In an air slide the piston rod pushes and pulls an end plate, while a separate guide decides the plate's path. This part links rod and plate without forcing them into line.
- Rod: M4 stud, 6 mm long, of which the 1.2 mm next to the shoulder is an unthreaded neck.
- Plate: 8 mm thick, with a slot open at one side. The slot is 11.5 mm wide for the first 3.7 mm from the tool face, then 7.5 mm wide.
- The plate slides over the part sideways after it is on the rod.
- Float: 0.5 mm sideways all round; as little as possible along the rod.
- Nothing may stand out of the tool face, or more than 3 mm behind the plate.
- Load: 79 N push, 59 N pull.
- It is tightened from the tool side. 6,000 a year.

A spool does this with one piece. Its 6.5 mm waist lies in the 7.5 mm slot with 0.5 mm on each side. The waist is 4.4 mm long on a 4.3 mm web, so the play along the rod is 0.1 mm.

Both flanges are 9.5 mm. They overlap the slot by 1 mm a side, and by 0.5 mm when the float is used up. In the 11.5 mm step the front flange has 1 mm around it, so the waist always touches first.

The spool is 9.5 mm long, sits 1 mm below the tool face and stands 2.5 mm out behind the plate.

Where the socket's 4.1 mm pilot hole reaches into the waist, 1.2 mm of wall remains: the 59 N pull on 20 mm² is 3 MPa. Stainless 303 turns easily and needs no plating on its sliding faces. A 4 mm hexagon socket is broached in the front for tightening.

The part in build123d (millimetres):

```python
"""Floating bushing. Origin: its front face, 1 mm below the plate's tool face; z points to the rod."""

import math
from build123d import *

EDGE = 0.3  # broken edges and hole mouths
PITCH = {2: 0.4, 3: 0.5, 4: 0.7, 5: 0.8, 8: 1}  # ISO metric; M8 is fine
POINT = 140  # drills
TAP_LEAD, CHIP_ROOM = 2.2, 1.6  # pitches from a blind thread's last full turn to the tap's tip, and on to the end of the drilled hole
PLATE_T = 8
PLATE_STEP = 3.7  # depth of the wide part of each slot
BUSH_AT, BUSH_L, BUSH_D, WAIST_D, BUSH_FLOAT = 1, 9.5, 9.5, 6.5, 0.05
KEY, KEY_PILOT = 4, 4.1  # hexagon socket: across flats, and its pilot hole
BUSH_KEY_DEPTH, BUSH_PILOT_DEPTH = 2.5, 3.2
Z = Vector(0, 0, 1)
DOWN = (Align.CENTER, Align.CENTER, Align.MAX)


def tap_drill(size):
    return round(size - PITCH[size], 1)


def point_length(d):
    return d / 2 / math.tan(math.radians(POINT / 2))


def tap_depth(size, thread):
    """How far the tap's tip goes in to cut that length of full thread."""
    return round(thread + TAP_LEAD * PITCH[size], 1)


def drill_depth(size, thread):
    return round(tap_depth(size, thread) + CHIP_ROOM * PITCH[size], 1)


def mouths(outward, points):
    """Where holes begin, on a face that looks along outward."""
    return [Plane(point, z_dir=outward) for point in points]


def bored(places, d, depth, chamfer_to=0):
    """Flat-bottomed or through holes in the piece that is being built."""
    with Locations(*places):
        Cylinder(d / 2, depth, align=DOWN, mode=Mode.SUBTRACT)
        if chamfer_to:
            Cone(d / 4, chamfer_to / 2, chamfer_to / 2 - d / 4, align=DOWN, mode=Mode.SUBTRACT)


def drilled(places, d, depth):
    """Blind holes that end in the drill's point."""
    bored(places, d, depth)
    with Locations(*[place.offset(-depth) for place in places]):
        Cone(0, d / 2, point_length(d), align=DOWN, mode=Mode.SUBTRACT)


def tapped(places, size, thread, blind=False):
    """Threads with a chamfered mouth; a blind one is tapped and drilled on past its full thread."""
    if blind:
        drilled(places, tap_drill(size), drill_depth(size, thread))
    bored(places, size, tap_depth(size, thread) if blind else thread, size + 2 * EDGE)


def half_section(*points):
    """The section of a round piece, as (diameter, z)."""
    with BuildSketch(Plane.XZ) as section:
        Polygon(*[(d / 2, z) for d, z in points], align=None)
    return section.sketch


WAIST_Z = (PLATE_STEP - BUSH_FLOAT - BUSH_AT, PLATE_T + BUSH_FLOAT - BUSH_AT)

section = half_section((0, 0), (BUSH_D - 2 * EDGE, 0), (BUSH_D, EDGE), (BUSH_D, WAIST_Z[0]), (WAIST_D, WAIST_Z[0]), (WAIST_D, WAIST_Z[1]),
                       (BUSH_D, WAIST_Z[1]), (BUSH_D, BUSH_L - EDGE), (BUSH_D - 2 * EDGE, BUSH_L), (0, BUSH_L))
with BuildPart() as bushing:
    revolve(section, Axis.Z)
    tapped(mouths(Z, [(0, 0, BUSH_L)]), 4, BUSH_L)
    drilled(mouths(-Z, [(0, 0, 0)]), KEY_PILOT, BUSH_PILOT_DEPTH)
    with BuildSketch():
        RegularPolygon(KEY / 2, 6, major_radius=False)
    extrude(amount=BUSH_KEY_DEPTH, mode=Mode.SUBTRACT)

result = bushing.part
```
